A spring-loaded M8 adjusting screw needs a bearing for its tip, in the end plate of a door drive. The screw turns only during adjustment, by hand, and pushes outward with up to 4.62 kN.

Measure from the plate's inner face, outward positive. The plate is 5 mm thick with a ground 16 mm hole on the screw's axis. The screw's flat tip, 8 mm across with a 0.6 mm chamfer, stands at +0.5. Inside, a moving nut comes as near as -2.5. Outside, a bracket 4 mm thick lies on the plate, cut away to 9 mm radius round the axis.

The outside face is exposed to room air and must not rust. The cup has to stay in the plate during assembly. Quantity: 3,000 a year.

The push is outward, so the cup goes in from inside and a flange carries it. At 20 mm across over a 16 mm hole, the flange bears on 113 mm²: 4.62 kN gives 41 MPa. It is 2 mm thick, which leaves 0.5 mm to the nut.

The tip sits in an 8.2 mm recess, 2.5 mm deep from the flange's face, so its floor is at the required +0.5. A 90 degree lead-in guides the screw when it is fitted blind. Its cone runs on through the floor and leaves a pit in the middle, 4.8 mm across and 2.4 mm deep. Inside its chamfer the tip is 6.8 mm across, so it bears on a ring of 18.2 mm², which sees about 254 MPa. Normalised C45 yields at about 305 MPa, so it takes that with a fifth to spare. Behind the ring lies 8.5 mm of solid metal, and 6.1 mm behind the point of the pit.

The shank is 16.03 mm, a press fit that keeps the cup in the plate while the two are handled. It runs through the plate and 4 mm beyond, inside the bracket's cut-out. Zinc plating protects the visible end.

The part in CadQuery (millimetres):

```python
"""Thrust cup. z = 0 is the plate's inner face; z runs inward here, so outward is negative."""

import cadquery as cq

FACE_X = -112
PRESS = 0.03
ADJUSTER_D = 8
ADJUSTER_X = 77.5
ADJUSTER_L = 190
CUP_D = 20
CUP_H = 2
END_T = 5
BOSS_D = 16
BOSS_H = 4

CUP_DEPTH = FACE_X + CUP_H - ADJUSTER_X + ADJUSTER_L
SEAT_BORE = ADJUSTER_D + 0.2

boss = (
    cq.Workplane("XY")
    .circle((BOSS_D + PRESS) / 2)
    .extrude(-(END_T + BOSS_H))
    .faces("<Z")
    .edges()
    .chamfer(1)
)

cup = (
    cq.Workplane("XY")
    .circle(CUP_D / 2)
    .extrude(CUP_H)
    .faces(">Z")
    .edges()
    .chamfer(0.5)
    .union(boss)
    .faces(">Z")
    .workplane(origin=(0, 0, CUP_H))
    .cskHole(SEAT_BORE, SEAT_BORE + 1.6, 90, depth=CUP_DEPTH)
)

result = cup
```
